A treadmill's side frame stands on cross beams, and this piece fills the space between them. The frame's lower flange is 6.35 mm thick and has two 9 mm holes, 60 mm apart across the beam; M8 x 16 screws with 1.6 mm washers come down through them, and nothing can be reached from below because the beam is a closed tube, 120 mm wide. A sheet cover hangs 1.5 mm below the flange's underside and must pass over the beam without touching. A patient on the hoist pulls up on one pair of screws with about 3.7 kN. The same piece also fills the space over two lengthwise tubes, 60 mm wide, where no screws are used. 420 are needed a year, for a dry room.

The screws can only be driven from above, so the thread has to be in this piece. I cut it from 9.53 mm S355 plate: the M8 x 16 screw passes the washer and flange and still has 8 mm of thread, one diameter. At 1.85 kN a screw sees about 50 MPa. The same thickness leaves 8 mm between the hanging cover and the beam.

The plate is 96 x 50 mm. On a 120 mm beam this leaves 12 mm at each end for a fillet weld, and the holes sit 18 mm from the ends. Corners have a 4 mm radius.

Laser cutting suits a flat outline with two holes. The holes are tapped right through, which is quicker than a blind thread and lets chips fall out. One shape serves all seven places; over the narrow tubes its threads simply stay empty.

The part in CadQuery (millimetres):

```python
"""Packing."""

import cadquery as cq

SLAB = 9.53
PACKING_SCREWS = 60

result = (
    cq.Workplane("XY")
    .box(96, 50, SLAB, centered=(True, True, False))
    .edges("|Z")
    .fillet(4)
    .faces(">Z")
    .workplane(origin=(0, 0, SLAB))
    .rarray(PACKING_SCREWS, 1, 2, 1)
    .hole(8)
)
```
